- Connects two 18650 cells in series at one end of a battery box: the plus button of one, the minus end of the other.
- It drops into a pocket 31 mm wide with a slot 1.0 mm deep. Datum: the pocket's floor and mid-line. The lid holds it down from 13.9 mm up.
- Cell axes: 9.35 mm either side of the mid-line, 9.5 mm up.
- Plus side: plastic shoulders stop a cell's flat face 2.1 mm from the slot's back. The button is 1.2 mm high and 6.6 mm across. It must make contact; a flat end must not.
- Minus side: a coil spring, 4.8 mm inside, is soldered on and presses with 11 N.
- A thin sensing wire is soldered on near the middle.
- Current: 5 A. One per car, 5,000 a year.

Brass C260 forms well and takes solder; nickel plating keeps the touching face clean. The piece is stamped from 0.8 mm strip, which leaves 0.2 mm of play in the slot.

The blank is 30.7 x 13.6 mm with 1 mm corners, a loose fit in the pocket and just under the lid's stop.

A flat plate would fail on the plus side. With the cell against the shoulders its button ends 0.9 mm from the slot's back, and the plate's face is at 0.8. So a pip 0.8 mm high is pressed at the cell axis. It reaches 1.6 mm: the button meets it, while a flat end stops 0.5 mm short.

The same pip on the minus side is 4.6 mm across its base and centres the spring. With two equal pips the plate has no left or right.

Over 18.7 mm of path the resistance is about 0.1 milliohm, so 5 A costs only 0.5 mV.

The model, in CadQuery:

```python
"""Bridge contact, drawn lying on its back: y runs up from the pocket's floor, x = 0 is the mid-line, z runs out from the slot's back."""

import cadquery as cq

WALL = 1.6
BOX_FOOT = 2
BOX_FLOOR = BOX_FOOT + WALL
CELL_X = 9.35
CELL_Z = 13.1
CONTACT_T = 0.8
CONTACT_H = 13.6
CONTACT_W = 12
PIP_D = 3
PIP_H = 0.8
BRIDGE_W = 2 * CELL_X + CONTACT_W
width = BRIDGE_W
pips = [-CELL_X, CELL_X]

cone = cq.Solid.makeCone(PIP_D / 2 + PIP_H, PIP_D / 2, PIP_H)
cones = (
    cq.Workplane("XY")
    .pushPoints([(x, CELL_Z - BOX_FLOOR) for x in pips])
    .eachpoint(lambda loc: cone.moved(loc))
)

plate = (
    cq.Workplane("XY")
    .box(width, CONTACT_H, CONTACT_T, centered=(True, False, False))
    .edges("|Z")
    .fillet(1)
    .union(cones.translate((0, 0, CONTACT_T)))
    .cut(cones)
)

result = plate
```
